This gear takes the torque of a lift's reducer to a large central gear, which turns the lifting screws.

- Central gear: 136 straight teeth, module 2, 20 degrees, 15 wide, 196 mm from this gear's axis.
- Reducer shaft: pointing down, 20 diameter, 35.8 long from its shoulder, with a 6 x 6 x 32 key. An M6 screw and a 25 mm washer close its end.
- The central gear's teeth lie 2.5 to 17.5 below the shoulder.
- Torque: about 40 N m with a full load, 110 N m at the reducer's limit, in both directions.
- The mount's legs stand 68 from the axis on both sides. A welded web of the chassis stands 65.3 from it, on the side away from the central gear.
- Speed up to 100 rpm, in short strokes, greased.
- Yearly need: 300.

Centre distance and module leave one tooth count: 196 x 2 / 2 - 136 = 60. That is 124 over the tips, which clears the legs by 6 mm and the web by 3.3 mm.

The teeth are 20 wide, so they overlap the central gear by 2.5 mm at each side and small errors in height don't matter. At 110 N m the tooth force is 1.8 kN, about 145 MPa at the tooth's root over the 15 mm in mesh. 42CrMo4 takes that without hardening.

The key is what needs length. A 16 mm hub, 32 in diameter, carries the bore on to 36, 0.2 past the shaft's end, so the washer clamps the gear and the 32 mm key bears along its whole length: 11,000 / (2.5 x 26) = 170 MPa at the limit. In a bore as short as the teeth, an 18 mm key would see more than twice that.

It is turned, the keyway broached, then hobbed, with the teeth 0.15 mm thinner than nominal for backlash. Both ends of the bore are chamfered.

The model, in CadQuery:

```python
"""Lift pinion. The teeth stand on z = 0 with the hub below them; the shaft's shoulder is at z = 20."""

import math
import cadquery as cq

SERVO_750 = dict(size=80, length=152, pilot=70, pcd=90, bolt=6, shaft=19, out=35, speed=15)
LIFT_REDUCER = dict(servo=SERVO_750, size=80, adapter=28, stage=(80, 38), ratio=30, pilot=50, pcd=70, bolt=6, collar=(25, 12), shaft=20, seat=36, key=32)
KEYS = {20: (6, 3.5, 2.8), 16: (5, 3, 2.3)}
LIFT_MODULE = 2
PINION_TEETH = 60
BACKLASH = 0.15
GEAR_W = 20
PINION_HUB_D = 32


def polar(r, angle):
    return r * math.cos(math.radians(angle)), r * math.sin(math.radians(angle))


def gear_outline(module, teeth, shift=0):
    """Involute teeth of 20 degrees, the first on +x."""
    pitch, angle = module * teeth / 2, math.radians(20)
    base, tip, root = pitch * math.cos(angle), pitch + module * (1 + shift), pitch - module * (1.25 - shift)
    middle, step = (root + tip) / 2, 360 / teeth

    def involute(r):
        a = math.acos(base / r)
        return math.tan(a) - a

    def half(r):
        thickness = module * (math.pi / 2 + 2 * shift * math.tan(angle)) - BACKLASH
        return math.degrees(thickness / (2 * pitch) + involute(pitch) - involute(r))

    def at(r, side, k):
        return polar(r, k * step + side * half(r))

    outline = cq.Workplane("XY").moveTo(*at(root, -1, 0))
    for k in range(teeth):
        outline = (
            outline
            .threePointArc(at(middle, -1, k), at(tip, -1, k))
            .threePointArc(polar(tip, k * step), at(tip, 1, k))
            .threePointArc(at(middle, 1, k), at(root, 1, k))
            .threePointArc(polar(root, (k + 0.5) * step), at(root, -1, k + 1))
        )
    return outline.close()


module = LIFT_MODULE
teeth = PINION_TEETH
bore = LIFT_REDUCER["shaft"]
shift = 0
width = GEAR_W
length = LIFT_REDUCER["seat"]

key, _, deep = KEYS[bore]
low = width - length

hub = cq.Workplane("XY").circle(PINION_HUB_D / 2).extrude(low).faces("<Z").edges().chamfer(0.5)

shaft_hole = (
    cq.Workplane("XZ")
    .polyline([
        (0, low),
        (bore / 2 + 0.5, low),
        (bore / 2, low + 0.5),
        (bore / 2, width - 0.5),
        (bore / 2 + 0.5, width),
        (0, width),
    ])
    .close()
    .revolve(360, (0, 0), (0, 1))
)

keyway = cq.Workplane("XY", origin=(0, 0, low)).box(bore / 2 + deep, key, length, centered=(False, True, False))

result = gear_outline(module, teeth, shift).extrude(width).union(hub).cut(shaft_hole).cut(keyway)
```
